Between a robot's tool flange and a charging-plug head sits one block, and the head must come back to the same place each time it is refitted. On the robot's side is an ISO 9409-1-50-4-M6 face: 63 mm across, a recess of 31.5 mm and 6 mm deep, four M6 threads 9 mm deep on a 50 mm circle at 45° and every 90° on, and a 6 mm dowel at 0° on that circle, standing 5 mm out.

On the other side two stacked plates lie flat. They are held by four M4 screws on a 36 mm circle at 0, 90, 180 and 270°, and placed by two 4 mm dowels at (20, -8) and (-20, 8) mm. That face may lie up to 20 mm from the flange. The plug pushes 100 N sideways, 39 mm from the flange. Indoor use, 100 a year.

Both faces need accurate holes, and 100 a year justifies no tooling, so the adapter is milled from 6061-T6 and anodised black. It is an octagon, 66 mm across flats. The flats lie over the M6 screws and leave 2.5 mm outside their counterbores.

The thickness of 16 mm comes from those screws. The counterbores are 7 mm deep, so 6 mm heads stay below the face that carries the plates. The 9 mm under the heads lets an M6 x 16 reach 7 mm into the flange.

A 31.48 mm pilot, 5 mm long, centres the block in the 6 mm recess without touching its floor, and the 6 mm dowel sets its angle. On the plates' side the dowels are pressed 6 mm deep, 43 mm apart, and the M4 threads are 9 mm deep. The push makes only 100 x 0.039 = 3.9 N m at the flange, so location decides this part and strength doesn't.

The part in CadQuery (millimetres):

```python
"""Head adapter. z runs from the robot's flange toward the plates; the flange's face lies at z = 107, not at 0."""

import math
import cadquery as cq

FLANGE_DROP = 107
METRIC = {2: dict(pitch=0.4, core=1.6, clear=2.4, head=3.8), 3: dict(pitch=0.5, core=2.5, clear=3.4, head=5.5), 4: dict(pitch=0.7, core=3.3, clear=4.5, head=7),
          5: dict(pitch=0.8, core=4.2, clear=5.5, head=8.5), 6: dict(pitch=1, core=5, clear=6.6, head=10), 8: dict(pitch=1.25, core=6.8, clear=9, head=13)}
RUN_OUT = 5  # pitches that a blind hole is drilled past its thread
SLIP = 0.02  # off a pilot's diameter
DOWEL_SLIP = 0.02
CLOCK = dict(d=4, deep=4)  # d is that of the plates' dowels; their depth is ADAPTER's deep, and deep isn't used here
TOOL = dict(d=63, recess=31.5, deep=6, circle=50, dowel=6)  # ISO 9409-1-50-4-M6
TOOL_ANGLES = range(45, 360, 90)
ADAPTER = dict(flats=66, end=123, screws=36, head_at=116, dowels=[(20, -8), (-20, 8)], dowel=14, deep=6)  # the dowels place the two stacked plates; the second stands in a slot in both


def ring_of(d, angles):
    """Points on a circle: at the given angles, or so many of them from 0."""
    angles = [360 * k / angles for k in range(angles)] if isinstance(angles, int) else angles
    return [(d / 2 * math.cos(math.radians(a)), d / 2 * math.sin(math.radians(a))) for a in angles]


def tapped(size, thread):
    """A blind tapped hole from z = 0 down, with the tap drill's run-out and point."""
    m = METRIC[size]
    deep, r = thread + RUN_OUT * m["pitch"], m["core"] / 2
    points = [(0, 0), (size / 2, 0), (size / 2, -thread), (r, -thread), (r, -deep), (0, -deep - r * math.tan(math.radians(20)))]
    return cq.Workplane("XZ").polyline(points).close().revolve(360, (0, 0), (0, 1))


flange = cq.Workplane("XY", origin=(0, 0, FLANGE_DROP))
pilot = flange.circle((TOOL["recess"] - SLIP) / 2).extrude(-(TOOL["deep"] - 1))
tool_dowel = flange.center(TOOL["circle"] / 2, 0).circle((TOOL["dowel"] + DOWEL_SLIP) / 2).extrude(7)

adapter = (
    flange
    .polygon(8, ADAPTER["flats"] / math.cos(math.radians(22.5)))
    .extrude(ADAPTER["end"] - FLANGE_DROP)
    .rotate((0, 0, 0), (0, 0, 1), 22.5)
    .union(pilot)
    .faces(">Z").workplane(origin=(0, 0, 0))
    .pushPoints(ring_of(TOOL["circle"], TOOL_ANGLES))
    .cboreHole(METRIC[6]["clear"], 11, ADAPTER["end"] - ADAPTER["head_at"])
    .cut(tool_dowel)
)

screw = tapped(4, 9)
for x, y in ring_of(ADAPTER["screws"], 4):
    adapter = adapter.cut(screw.translate((x, y, ADAPTER["end"])))

result = (
    adapter
    .faces(">Z").workplane(origin=(0, 0, 0))
    .pushPoints(ADAPTER["dowels"])
    .hole(CLOCK["d"], ADAPTER["deep"])
)
```
